This part holds a robot's laser scanner at the height of its viewing slot. Heights are from the underside of a 3 mm steel plate; plan positions from the scanner's axis.
- Scanner: 76 mm across, 0.19 kg, base at 27 mm above. It has four M3 threads in a 40 mm square, 6 mm deep, and its lead leaves downward near the middle.
- The plate has an 84 mm hole on the axis, and four M3 threads at 90 mm fore and aft by 40 mm across.
- For service, scanner and mount come out downward together. They must pass a lower plate whose opening is 110 x 60 mm, joined with an 80 mm circle.
- The scanner must stay level.
- Need: 1,500 a year, indoors, with some damp.

Since the scanner leaves downward, the mount has to hang from below and reach up through the hole. A hat section does this: its feet bear under the plate and its crown rises through it.

The hat is 29 mm high over all. The 2 mm feet lie below the plate, so the crown comes to the 27 mm asked. It is 62 mm long and 52 mm wide at the crown; its corners lie 40.5 mm from the axis, 1.5 mm inside the hole. With its feet it measures 102 x 52 mm and passes the lower opening.

I cut it from 2 mm S235 sheet, bend it four times and zinc plate it. For 0.19 kg the sheet is ample, and two walls 52 mm wide keep the crown level. All eight screw holes are 3.4 mm and are reached from below. A 20 mm hole in the middle lets the lead down.

The part in CadQuery (millimetres):

```python
"""Lidar mount. z = 0 is the underside of its feet, 2 mm below the underside of the plate that they bear on."""

import cadquery as cq

CLEAR = {3: 3.4, 4: 4.5, 5: 5.5, 6: 6.6, 8: 9, 10: 10.5}  # clearance holes by thread
SHEET = 2  # folded steel brackets, bent at a radius of one thickness
LIDAR_HOLES = 40
PERCH_H, PERCH_L, PERCH_W, PERCH_FOOT = 29, 52, 62, 20  # its feet bear under the upper plate
PERCH_SCREWS = (90, 40)
PERCH_BORE = 20


def hat(width, height, span, thickness):
    """The sharp-cornered outline (x, z) of a hat section that stands on z = 0."""
    outer, inner = width / 2, width / 2 - thickness
    right = [
        (inner, height - thickness),
        (inner, 0),
        (span / 2, 0),
        (span / 2, thickness),
        (outer, thickness),
        (outer, height),
    ]
    return right + [(-x, z) for x, z in reversed(right)]


def at(corners):
    """A test for the edges along y that pass through the corners (x, z), on either side."""
    return lambda e: any(
        abs(abs(e.Center().x) - x) < 0.01 and abs(e.Center().z - z) < 0.01 for x, z in corners
    )


OUTER, INNER = PERCH_W / 2, PERCH_W / 2 - SHEET

mount = (
    cq.Workplane("XZ")
    .polyline(hat(PERCH_W, PERCH_H, PERCH_W + 2 * PERCH_FOOT, SHEET))
    .close()
    .extrude(PERCH_L / 2, both=True)
)

# outside and inside of the bends
mount = mount.edges("|Y").filter(at([(INNER, 0), (OUTER, PERCH_H)])).fillet(2 * SHEET)
mount = mount.edges("|Y").filter(at([(OUTER, SHEET), (INNER, PERCH_H - SHEET)])).fillet(SHEET)

mount = (
    mount.faces(">Z")
    .workplane(origin=(0, 0, 0))
    .rarray(*PERCH_SCREWS, 2, 2)
    .hole(CLEAR[3])
    .faces(">Z")
    .workplane(origin=(0, 0, 0))
    .rarray(LIDAR_HOLES, LIDAR_HOLES, 2, 2)
    .hole(CLEAR[3])
    .faces(">Z")
    .workplane(origin=(0, 0, 0))
    .hole(PERCH_BORE)
)

result = mount
```
